Spray and rinse water must stay out of a drone's electronics bay, where a screwed-on plastic cover meets the rim. This is the seal between them.

- The rim is flat and 3 mm wide. Its outer corners, from the bay's centre, are (147, 29.7), (116.4, 59.4), (99.5, 112) and (41.2, 146) mm, mirrored in both axes. In the middle of the rear side, 26 mm of the rim is the top of a glued-in lamp lens, about 0.1 mm lower, and the cover's skirt is notched there to show the lamp.
- The cover's ledge lies 1.6 mm above the rim when the screws are home. It is 3.8 mm wide and begins 0.8 mm outside the rim's outer edge, where the cover's skirt hangs down.
- Only six M3 screws, about 138 mm apart, pull the cover down, and the cover is a thin shell.
- The cover comes off for service, and the seal must stay with it.
- Pesticide, rain and a garden hose.
- 3,000 a year.

With screws 138 mm apart on a thin shell, a solid rubber seal would bow the cover between them. Soft foam closes with little force. It must be closed-cell, as open cells soak up water and let it through. I take EPDM, which stands weather, water and diluted spray; oily concentrate swells it, so a spill has to be washed off at once. I take it 2.5 mm thick, so the 1.6 mm gap squeezes it by 0.9 mm, a little over a third. That leaves travel to follow an uneven ledge, and over the lamp's lens the foam is still squeezed by about 0.8 mm.

The ring is 3.5 mm wide. It covers the 3 mm rim and overhangs it by 0.5 mm on the outside, and still clears the skirt by 0.3 mm.

It is cut in one piece on a steel-rule die from self-adhesive sheet, so there is no joint to leak. The adhesive side goes to the cover's ledge, and the seal lifts off with the cover.

The part in FreeCAD (millimetres):

```python
"""Canopy gasket."""

import FreeCAD as App
import Part
from FreeCAD import Vector

RIM = [(150, 31), (119, 61), (102, 114), (42, 149)]
BODY_INSET, BODY_WALL = 3, 3
CANOPY_SEAL_T = 2.5
CANOPY_SEAL_W = 3.5


def outline(points):
    """A face through points (x, y)."""
    corners = [Vector(x, y, 0) for x, y in points]
    return Part.Face(Part.makePolygon([*corners, corners[0]]))


def both_sides(points):
    """A right half, closed by its mirror image."""
    return [*points, *((-x, y) for x, y in reversed(points))]


def four_sides(quarter):
    return both_sides([*((x, -y) for x, y in reversed(quarter)), *quarter])


def plan(inset):
    """The canopy's rim, each of its edges moved inward by inset."""
    chain = [Vector(x, y, 0) for x, y in [(RIM[0][0], -RIM[0][1]), *RIM, (-RIM[-1][0], RIM[-1][1])]]
    normals = [(b - a).normalize().cross(Vector(0, 0, 1)) for a, b in zip(chain, chain[1:])]
    lines = [(n, n.dot(a) - inset) for n, a in zip(normals, chain)]
    return four_sides([((c * m.y - d * n.y) / n.cross(m).z, (d * n.x - c * m.x) / n.cross(m).z) for (n, c), (m, d) in zip(lines, lines[1:])])


LEDGE_INSET = BODY_INSET + BODY_WALL
CANOPY_SEAL = (LEDGE_INSET - CANOPY_SEAL_W, LEDGE_INSET)

outer = outline(plan(CANOPY_SEAL[0])).extrude(Vector(0, 0, CANOPY_SEAL_T))
inner = outline(plan(CANOPY_SEAL[1])).extrude(Vector(0, 0, CANOPY_SEAL_T))
gasket = outer.cut(inner)

result = gasket
Part.show(result)
```
